Design the rod that works one syringe plunger in a 96-channel liquid handler. One drive moves all 96 rods together through 37 mm, with up to 500 N shared between them, pulling or pushing.

The datum is the top face of the locking plate that pulls the rods up. This plate is 3.04 mm thick and holds each rod in a slot 2.2 mm wide. Above it the drive plate has a recess 1.3 mm deep, where the rod's end should float sideways with about 0.1 mm of play in height.

At the lower end goes a PTFE tip, 4 mm long, with a 1.45 mm hole 3 mm deep. It runs in a 3 mm glass bore and must not pull off. At the bottom of the stroke a seal lies 76.24 mm below the datum, and the tip should stop 0.2 to 0.4 mm above it.

To change a syringe, the rod's upper end must pass 3.6 mm holes. Vapour of ethanol and acetonitrile reaches it. We use 28,800 a year.

Each rod carries 500 / 96 = 5.2 N. I cold head it from 1.5 mm wire in 316 stainless, which suits 28,800 a year and resists the solvent vapour.

The button is 3.2 mm across, so it overlaps the 2.2 mm slot by 0.5 mm a side and still passes a 3.6 mm hole. At 1.2 mm thick it has 0.1 mm of play in the recess. It takes up 5.5 mm of wire, or 3.6 diameters, hence two blows.

Below the button the rod is 75 mm long. The tip adds 1 mm, so it stops 0.24 mm above the seal, or 0.34 mm when the drive pushes and the play closes.

In compression, taken as pinned at both ends, the rod buckles at π² x 193,000 x 0.249 / 75² = 84 N, 16 times its load. It also clears the glass by 0.75 mm all round.

Two rolled grooves, 0.5 mm wide and 1.2 mm across at the root, let the PTFE be swaged in. A 5.2 N pull shears it at 5.2 / (2 x π x 1.5 x 0.5) = 1.1 MPa.

CAD program (CadQuery, mm):

```python
"""Plunger rod."""

import cadquery as cq

ROD_D = 1.5
ROD_L = 75
BUTTON_D = 3.2
BUTTON_H = 1.2
ROD_GROOVES, ROD_GROOVE_D = [(z - ROD_L, z + 0.5 - ROD_L) for z in (0.8, 1.9)], 1.2

r, root = ROD_D / 2, ROD_GROOVE_D / 2
grooves = [point for low, high in ROD_GROOVES for point in ((r, low), (root, low), (root, high), (r, high))]
rod = (
    cq.Workplane("XZ")
    .polyline([
        (0, -ROD_L),
        (r, -ROD_L),
        *grooves,
        (r, 0),
        (BUTTON_D / 2, 0),
        (BUTTON_D / 2, BUTTON_H),
        (0, BUTTON_H),
    ])
    .close()
    .revolve(360, (0, 0, 0), (0, 1, 0))
)

result = rod
```
